Round the muzzle of a table tennis ball launcher, a ring shows the player the eight directions in which the machine can put spin on a ball, 45° apart. It is bonded to the front end of the barrel, a face 42 mm across inside and 45.5 mm outside, and lies in a round recess of the head, 58 mm across, whose rim stands 3 mm in front of that face. Barrel and ring turn with the head about the line of the shot, in steps of 45° up to 90° either way. Balls of up to 40.6 mm leave through it at about 18 m/s and must not touch it. It is read from in front of the machine, in room light, and has no other load than knocks in handling. We need 20,000 a year.

A flat ABS ring can do this. It is moulded against a flat parting on its back. ABS also bonds well to a barrel of the same plastic.

The outside is 57.7 mm, 0.15 mm a side less than the recess. The hole is 43 mm, 0.5 mm a side wider than the barrel's mouth, because nothing centres the ring on the barrel. With a hole of 42.1 mm, a ring bonded 0.15 mm off centre would stand 0.1 mm in the way of a ball that runs along the barrel's wall; this one still clears the mouth by 0.35 mm. It leaves a bond 1.25 mm wide. At 2.5 mm thick the ring ends 0.5 mm behind the recess's rim, and the rim takes the knocks.

The marks are grooves 1 mm wide and 0.4 mm deep, formed by the mould, so nothing can rub off. All eight ticks are 3.9 mm long, because the ring turns with the head. If the four main directions (top, back, left and right) had longer ticks than the mixes between them, the long ticks would stand at the mixes once the head is turned by 45°, and mislead. Ticks of one length are right at every step. The front edges have a 0.6 mm chamfer.

The model, in FreeCAD:

```python
"""Dial, with the head upright: z is up, and the balls leave toward -y along x = z = 0.

The barrel's front face lies at y = -30, the rim of the head's recess at y = -33.
"""

import FreeCAD as App
import Part
from FreeCAD import Vector

THIN = 2
BAND_Y = (-30, 40)
BOSS_R = 31
MUZZLE_Y = -33
BARREL_BORE = 41.5


r, face = BOSS_R - THIN - 0.15, MUZZLE_Y + 0.5
base, forward = Vector(0, BAND_Y[0], 0), Vector(0, -1, 0)
length = BAND_Y[0] - face

dial = Part.makeCylinder(r, length, base, forward)
dial = dial.cut(Part.makeCylinder((BARREL_BORE + 1.5) / 2, length, base, forward))  # the hole clears the barrel's mouth by 0.5 a side
dial = dial.makeChamfer(0.6, [e for e in dial.Edges if abs(e.CenterOfMass.y - face) < 0.01])

tick = Part.makeBox(3.9, 0.4, 1, Vector(r - 5.5, face, -0.5))
for a in range(0, 360, 45):  # one tick for each kind of spin, all alike, as the ring turns with the head
    dial = dial.cut(tick.rotated(Vector(0, 0, 0), forward, a))

result = dial
Part.show(result)
```
